Design the upright of a robot's pedestal. Its lower end goes round a steel plug 122.6 mm across and 20 mm high, which has a 6 mm weld bevel at its lower rim; the plug's underside is the datum and must be the only face that touches the cast foot. Its upper end meets the underside of a steel flange, 170 mm across, 397 mm above the datum. It carries about 400 N of weight and a tilting moment of up to 370 N m in any direction, at which the pedestal would tip even over a single foot. Under that moment its top should lean by less than 0.3 mm in a metre, since the tool magnifies it. It stands indoors, in dust and splashes, and 2,000 are needed a year.

Stiffness decides here, not strength. Both neighbours are steel and are to be welded on, so I take S235 tube, 133 mm outside with a 5 mm wall. Its 123 mm bore leaves 0.2 mm a side round the plug.

The second moment of area is 4.12 million mm⁴. At 370 N m the stress is 370,000 / 62,000 = 6 MPa, and the top leans by 370,000 × 396.5 / (210,000 × 4.12 million) = 0.17 mm in a metre.

The tube is 396.5 mm long. With its top against the flange, its lower end stops 0.5 mm above the datum, so the plug alone seats. Mill tube may be 1% off in diameter and 10% in wall, so its bore can come out as small as 131.7 - 2 × 5.5 = 120.7 mm, too tight for the plug. Where it is under 123 mm, or has a weld bead inside, the lower end is bored to 123 mm, 21 mm deep. Two square saw cuts are all the other shaping it needs, as plug and flange carry every thread. Powder coating follows the welding, so that the seams are covered too.

CAD program (build123d, mm):

```python
"""Column. z = 0 is its lower end, 0.5 mm above the datum (the plug's underside); z points up."""

from functools import cache
from build123d import *

COLUMN_D, COLUMN_WALL, COLUMN_SEAT, COLUMN_TOP = 133, 5, 103, 512
COLUMN_LIFT = 0.5
COLUMN_FLANGE = 12


def section(*corners):
    """Half section for a revolve: corners are (r, z), or (r, z, chamfer)."""
    points = []
    for k, corner in enumerate(corners):
        here = Vector(corner[0], 0, corner[1])
        if len(corner) == 2:
            points.append(here)
        else:
            for other in (corners[k - 1], corners[(k + 1) % len(corners)]):
                points.append(here + (Vector(other[0], 0, other[1]) - here).normalized() * corner[2])
    return Face(Wire.make_polygon(points))


def ring_section(r0, r1, z0, z1, broken=0):
    edge = (broken,) if broken else ()
    return section((r0, z0, *edge), (r1, z0, *edge), (r1, z1, *edge), (r0, z1, *edge))


@cache
def make_column():
    with BuildPart() as column:
        revolve(ring_section(COLUMN_D / 2 - COLUMN_WALL, COLUMN_D / 2, 0, COLUMN_TOP - COLUMN_FLANGE - COLUMN_SEAT - COLUMN_LIFT), Axis.Z)
    return column.part


result = make_column()
```
